- Stiffens the joint between a gantry's column and its foot plate; six stand round each column.
- Datum: the corner where the column's upright face meets the flat top of the foot plate, at 90°. A fillet weld of up to 8 mm leg already runs along it.
- The column is a 305 mm square tube with a 12.7 mm wall. The plate reaches at least 147 mm out from its face.
- Anchor bolts stand 178 mm out from the face on the loaded sides. Each pulls up to 10.5 kN when both heads brake together.
- A lowered load passes close by: stay within 150 mm of the column at the plate, and within 120 mm at 170 mm above it.
- Indoors, painted with the frame.
- 144 a year.

The anchor's pull bends the foot plate over a free arm of 178 mm. A web 135 mm wide supports the plate to within 43 mm of the anchor line and still ends 12 mm inside the plate's nearest edge.

Strength hardly matters. 10.5 kN x 178 mm on a root section of 573 x 12.7 mm gives under 3 MPa. The 585 mm height is there for stiffness, since it also braces the bottom of the column. The outer edge slopes, so at 170 mm up the web is only about 101 mm wide and the passing load has its room.

It is laser cut from 12.7 mm S235, as thick as the column's wall, and welded on. The inner corner is cut off by 12 mm to pass over the existing weld. The toe and the top end in 12 mm lands, because a feather edge would burn away under the torch.

The model, in build123d:

```python
"""Gusset."""

from build123d import *

T13 = 12.7
EDGE_BREAK = 0.3  # cut edges are dressed by hand
GUSSET_W = 135
GUSSET_H = 585
GUSSET_LAND = 12
width = GUSSET_W
height = GUSSET_H
t = T13

with BuildPart() as part:
    with BuildSketch():
        Polygon((GUSSET_LAND, 0), (width, 0), (width, GUSSET_LAND), (GUSSET_LAND, height), (0, height), (0, GUSSET_LAND), align=None)
    extrude(amount=t)
    chamfer(part.edges().filter_by(Plane.XY), EDGE_BREAK)

result = part.part
```
